This board forms the slots for three small knives in one tier of an upright wooden knife block. 60,000 are needed a year.

Measure from the board's low bottom corner, x along the tier and y up.
- The tier's core is 129 mm long and 21 mm thick. Its top rises at 18 degrees, from y = 137.6 to 179.5 mm.
- A plain 9 mm pine board with upright grain closes the slots and is part of the 21 mm. Ash strips are glued over both ends, and an ash facing over the outer face.
- The knives hang point down, spine toward x = 0, in this order: utility (blade 127 mm long, 27 deep), bird's beak (76 long, 21 over its hooked point), paring (89 long, 18 deep). All are 1.5 mm thick.
- Their handles are 20 mm wide, with a 23 mm finger guard at the front, and rest on the sloping top, on a flat that reaches 2 mm out from each face of the blade. Each knife weighs 1 N at most.
- Fingers need at least 25 mm between handles.
- Blades go in wet, with crumbs on them.
- The block stands on four rubber feet, 8 mm across and 3 mm high. Two of them are stuck under this board, at x = 6 and 123, with their centres 4 mm in from its outer face.

The plain board leaves 12 mm for this one. It is pine with upright grain, like its neighbour, so the two swell together, and it is hidden apart from its top.

A planed board is sawn to the slope and grooved on a CNC router. All three grooves are cut from one face, 3 mm deep, which leaves 9 mm behind them. They run from top to bottom, so water and crumbs fall out. With a 3 mm gap, a 1.5 mm blade that leans on one wall still has 0.5 mm of its handle's flat on the far side. At 3.5 mm that would be nil.

The grooves are 29, 23 and 23 mm wide, at least 2 mm more than each blade's depth. They start at x = 0, 52 and 104, which leaves 32 mm between the 20 mm handles and 29 mm at their guards. The first is open at the board's end and the strip closes it. The last leaves a lip of only 2 mm, which needs care until its strip is glued on.

CAD program (FreeCAD, mm):

```python
"""Left core D. The left board has the grooves and the plain right one closes them; the slots are centred on z = 0.

Here x = 0 is the low end of the tier, strip included, so the board starts at x = 8.
"""

from math import radians, tan

import FreeCAD as App
import Part
from FreeCAD import Vector

LEFT, RIGHT = -1, 1
TIERS = {"D": 135, "C": 206, "B": 164, "A": 124}  # height of the low end, from left to right
TIER_L, TIER_T = 145, 29
SLOPE = 18
RISE = tan(radians(SLOPE))
STRIP_T = 8
FACING_T = 4
CORE_T = TIER_T - 2 * FACING_T  # a grooved and a plain board to a core
SLOT_GAP = 3  # the slots run out at the bottom and drain
SLOT_PITCH = {"D": 52, "C": 40, "B": 52, "A": 52}
SLOT_WIDTHS = {"D": (29, 23, 23), "C": (34, 34, 49), "B": (25, 25, 25), "A": (25, 25, 25)}
DOWELS = ((45, 115), (87, 25))
DOWEL_D = 6
DOWEL_DEPTH = 6.5


def top(tier, x):
    return TIERS[tier] + x * RISE


def slots(tier):
    """Low end and width of each slot."""
    return [(STRIP_T + i * SLOT_PITCH[tier], width) for i, width in enumerate(SLOT_WIDTHS[tier])]


def board_outline(tier, start, end):
    return (start, 0), (end, 0), (end, top(tier, end)), (start, top(tier, start))


def handed(part, side):
    return part if side == RIGHT else part.mirror(Vector(0, 0, 0), Vector(0, 0, 1))


def dowel_holes(tier, side):
    """Only a side that lies against another tier is dowelled."""
    return DOWELS if 0 <= list(TIERS).index(tier) + side < len(TIERS) else ()


tier = "D"
side = LEFT

points = [Vector(x, y, CORE_T / 2) for x, y in board_outline(tier, STRIP_T, TIER_L - STRIP_T)]
outline = Part.makePolygon(points + points[:1])
core = Part.Face(outline).extrude(Vector(0, 0, (side * SLOT_GAP - CORE_T) / 2))
if side == LEFT:
    for start, width in slots(tier):
        core = core.cut(
            Part.makeBox(width, top(tier, TIER_L), SLOT_GAP, Vector(start, 0, -SLOT_GAP / 2))
        )
for x, y in dowel_holes(tier, side):
    core = core.cut(
        Part.makeCylinder(DOWEL_D / 2, DOWEL_DEPTH, Vector(x, y, CORE_T / 2), Vector(0, 0, -1))
    )

result = handed(core, side)
Part.show(result)
```
